Design the hinge bracket for a generator's lifting handle. The handle hangs down when stowed and swings up through 90° until it is level, where this bracket must stop it.

All sizes are from the pivot's axis. The handle is a 25.4 mm tube on a sleeve 26 mm long; an M8 bolt clamps the sleeve and has to be held at both ends. The tube's end sweeps a radius of 16.8 mm. Outboard and below, the swing needs open space.

On the handle sits a steel stop block 19 mm wide. With the handle level, its top face is 20 mm above the pivot and spans 5.7 to 18.4 mm outboard.

The bracket is carried by an upright steel face 17 mm inboard, 74 mm wide, from 9.4 below the pivot to 23.4 above. Its top and bottom edges are bends of 6.8 outside radius, so it is flat only from 2.6 below to 16.6 above.

The worst load is 250 N upward on the grip, 344 mm out. Outdoors; 30,000 a year.

The stop acts very close to the pivot. The roof reaches 16 outboard, so the block bears from 5.7 to 16, on average at 10.8. The force there is 250 × 344 / 10.8 = 8.0 kN, and the pivot takes 7.7 kN the other way.

A channel closes that loop in one piece: the roof meets the stop, and the two cheeks hold the bolt. In 3.04 sheet the bolt presses on its holes with 7,700 / (2 × 8 × 3.04) = 158 MPa. I take S355 for its yield of 355 MPa.

Inside, the channel is 26 wide, the sleeve's length, which leaves the tube 0.3 a side. Between the bends the roof is flat for 19.9. The 19 block therefore bears right beside both bends. The roof's bending is not calculated, so a proof test must come first.

It is stamped in a progressive die, welded to the face behind it and painted with it. The roof ends opposite the face's upper bend, 0.9 off it at the underside and 4.6 at the top, so the weld there must fill that groove. The cheeks reach 14 below the pivot, so the lowest 14 - 2.6 = 11.4 of each has no flat face behind it, and lifting pulls hardest at that end. Their welds must run on into the lower bend, to 6 below the pivot, where the gap is 0.9.

With the face 17 inboard, the tube's end has only 17 - 16.8 = 0.2 to spare. Paint on both takes about 0.15 and the bolt's play in its 8.3 holes another 0.15, so the end can rub. The bracket therefore reaches 18 inboard, which leaves 18 - 16.8 = 1.2. The face stays where it is, and the pivot moves 1 outboard with the handle and its stop block. When the handle hangs, its rubber buffer bears under the flange below the face's lower bend. To reach as far under it as before, the buffer has to be 1 longer, which I ask of the handle's designer.

The part in OpenSCAD (millimetres):

```openscad
// Handle bracket. A channel that is welded to the upright steel face behind it.
// The origin is on the pivot's axis; x points inboard and z up.

$fn = 96;

GA11 = 3.04;
FRAME_H = 444;
FRAME_BOTTOM = 70.5;
TUBE = 25.4;
FRAME_TOP = FRAME_BOTTOM + FRAME_H;
PIVOT_Z = FRAME_TOP - 20;
HANDLE_CHEEK = TUBE / 2 + 0.3;
BRACKET_X = [-16, 18];  // the tube's end sweeps 16.8 and clears the face by 1.2
BRACKET_ROOF = FRAME_TOP - PIVOT_Z;
BRACKET_DROP = 14;
CORNER_R = 6;
PIVOT_D = 8.3;
eps = 0.01;

// An upright outline with its two top corners rounded by r.
module arch(half_width, bottom, top, r) {
    hull() {
        for (side = [-1, 1])
            translate([side * (half_width - r), top - r]) circle(r);
        translate([-half_width, bottom]) square([2 * half_width, 1]);
    }
}

// The section of bent sheet: the inside radii are the sheet's thickness.
module channel_section() {
    difference() {
        arch(HANDLE_CHEEK + GA11, -BRACKET_DROP, BRACKET_ROOF + GA11, 2 * GA11);
        arch(HANDLE_CHEEK, -BRACKET_DROP - eps, BRACKET_ROOF, GA11);
    }
}

// What a fillet of r takes off a lower left corner at the origin.
module corner_waste(r) {
    difference() {
        translate([-eps, -eps]) square(r + eps);
        translate([r, r]) circle(r);
    }
}

difference() {
    translate([BRACKET_X[0], 0, 0])
        rotate([90, 0, 90])
            linear_extrude(BRACKET_X[1] - BRACKET_X[0])
                channel_section();

    rotate([90, 0, 0])
        linear_extrude(40, center = true)
            translate([BRACKET_X[0], -BRACKET_DROP])
                corner_waste(CORNER_R);

    rotate([90, 0, 0])
        cylinder(d = PIVOT_D, h = 40, center = true);
}
```
